The power converter of a car audio unit sheds up to 2.4 W in a closed steel case without a fan. It needs a heat sink that also holds it upright on the circuit board. To keep the device within its limit in 50 °C air, the sink may rise 70 K at most.

Datum: x = 0 on the device's middle, y = 0 on the back of its tab with the device on the positive side, z = 0 on the board.
- Device tab: 10.2 wide, z 6 to 21.3, 1.3 thick, with its hole at z 18.5 for an M3 x 8 screw.
- Device leads enter the board at y 4.5 and 8.2, within x ±4.
- Board: 1.6 thick, with a hole at x 0, y -4.5 for an M3 x 6 screw from below.
- The case's lid is 32 mm above the board.

Quantity: 20,000 a year.

At 2.4 W and about 10 W/m²K, a 70 K rise needs some 34 cm² of free surface. A finned profile 24 mm wide, cut 24 mm long and stood on end, gives about 38 cm². The rise is then near 63 K, to be confirmed by test.

The section is constant, so it is extruded in 6063 aluminium, sawn, drilled and tapped. Four fins 1.5 mm thick stand 12 mm out from a 3.5 mm base, with 6 mm gaps. They run upright so that warm air can rise between them. Two 4 mm lips on the front edges add surface and leave 21 mm between them for the 10.2 mm device.

A base of 3.5 mm is too thin for the screws. Between the middle fins it thickens to 9 mm. The device's screw finds 6.7 mm of thread there, and the board's screw enters the same block from below, 4.4 mm into a hole tapped 6 mm deep.

The model, in CadQuery:

```python
"""Heat sink."""

import cadquery as cq

SINK_W, SINK_H, SINK_BASE, SINK_HOLE_H = 24, 24, 3.5, 18.5
SINK_BOSS = 9  # the base's thickness between the middle fins, where both screws go in
SINK_TAP, SINK_DRILL = 6, 7.5
FINS, FIN_T, FIN_L, FIN_BACK, FIN_R = 4, 1.5, 12, 4, 0.6

pitch = (SINK_W - FIN_T) / (FINS - 1)

base = cq.Workplane("XY", origin=(0, -SINK_BASE / 2, 0)).rect(SINK_W, SINK_BASE).extrude(SINK_H)
boss = cq.Workplane("XY", origin=(0, -SINK_BOSS / 2, 0)).rect(pitch, SINK_BOSS).extrude(SINK_H)
fins = (
    cq.Workplane("XY", origin=(0, -(SINK_BASE + FIN_L) / 2, 0))
    .rarray(pitch, 1, FINS, 1)
    .rect(FIN_T, SINK_BASE + FIN_L)
    .extrude(SINK_H)
)
back_fins = (
    cq.Workplane("XY", origin=(0, FIN_BACK / 2, 0))
    .rarray(SINK_W - FIN_T, 1, 2, 1)
    .rect(FIN_T, FIN_BACK)
    .extrude(SINK_H)
)
sink = base.union(boss).union(fins).union(back_fins).edges("|Z").fillet(FIN_R)

# M3, for the converter
converter_hole = cq.Workplane("XZ", origin=(0, 0, SINK_HOLE_H)).circle(3 / 2).extrude(SINK_BOSS)
# M3, for the screw through the board
board_hole = cq.Workplane("XY", origin=(0, -SINK_BOSS / 2, 0))
sink = (
    sink.cut(converter_hole)
    .cut(board_hole.circle(3 / 2).extrude(SINK_TAP))
    .cut(board_hole.circle(2.5 / 2).extrude(SINK_DRILL, combine=False))
)

result = sink
```
